- Locates the heel of the wearer's own shoe on an exoskeleton footplate. The shoe is pushed in from the front.
- Datum: centre of the plate's round heel, which has a 46 mm radius; heights from the plate's top.
- The plate is 5 mm thick and has two M3 threads, 26 mm behind the centre and 25 mm each side.
- A force sensor and a lift-out insole lie on the plate and reach 29 mm from the centre. They must stay free.
- An upright rail on the plate's outer edge ends 4 mm in front of the centre.
- The footplate and foot straps carry the ankle's torque; the cup takes only the heel's push back and sideways.
- Indoor floors, scuffing. 60 a year.

A heel needs a wall that is round in plan and flares upward, so that the shoe finds its way in. As a printed PA12 piece it needs no tool, and the nylon gives slightly under a hard shoe.

The wall is a half turn about the heel's centre, about 3 mm thick. It follows the plate's 46 mm edge and opens outward above. Its top edge rises toward the back, where the shoe is tallest, and slopes down toward the sides. The front edges stop 3 mm behind the centre, clear of the rail.

A 4 mm flange turns inward under the heel and takes two countersunk M3 screws. It ends at 30 mm radius, which leaves 1 mm round the insole and lets the sensor lie flat on the plate.

CAD program (CadQuery, mm):

```python
"""Heel cup. x points forward and z up from the floor under the ankle: the heel's centre is at x = -34, the plate's top at z = 15."""

import cadquery as cq


def pair_y(*points):
    return [(x, side * y) for x, y in points for side in (1, -1)]


SOLE_TOP = 10
FOOT_T = 5
HEEL_X = -34
FLOOR_HALF = 46
FOOT_TOP = SOLE_TOP + FOOT_T
HEEL_SCREWS = pair_y((HEEL_X - 26, 25))
CLEARANCE = {3: 3.4, 4: 4.5, 5: 5.5, 6: 6.6}


def countersunk(body, points, size, z):
    """Holes for ISO 10642 screws whose heads lie at z."""
    return (
        body.copyWorkplane(cq.Workplane("XY", origin=(0, 0, z)))
        .pushPoints(points)
        .cskHole(CLEARANCE[size], 2.24 * size, 90)
    )


outline = (
    cq.Workplane("XZ")
    .polyline([(HEEL_X - 3, -20), (HEEL_X - 3, 68), (-120, 98), (-120, -20)])
    .close()
    .extrude(70, both=True)
    .edges("|Y")
    .fillet(18)
)

part = (
    cq.Workplane("YZ", origin=(HEEL_X, 0, 0))
    .moveTo(30, FOOT_TOP)
    .lineTo(FLOOR_HALF, FOOT_TOP)
    .threePointArc((FLOOR_HALF, 50), (FLOOR_HALF + 9, 90))
    .lineTo(FLOOR_HALF + 6, 90)
    .threePointArc((FLOOR_HALF - 3, 50), (FLOOR_HALF - 3.5, FOOT_TOP + 4))
    .lineTo(30, FOOT_TOP + 4)
    .close()
    .revolve(180, (0, 0), (0, 1))
    .intersect(outline)
)
part = countersunk(part, HEEL_SCREWS, 3, FOOT_TOP + 4)

result = part
```
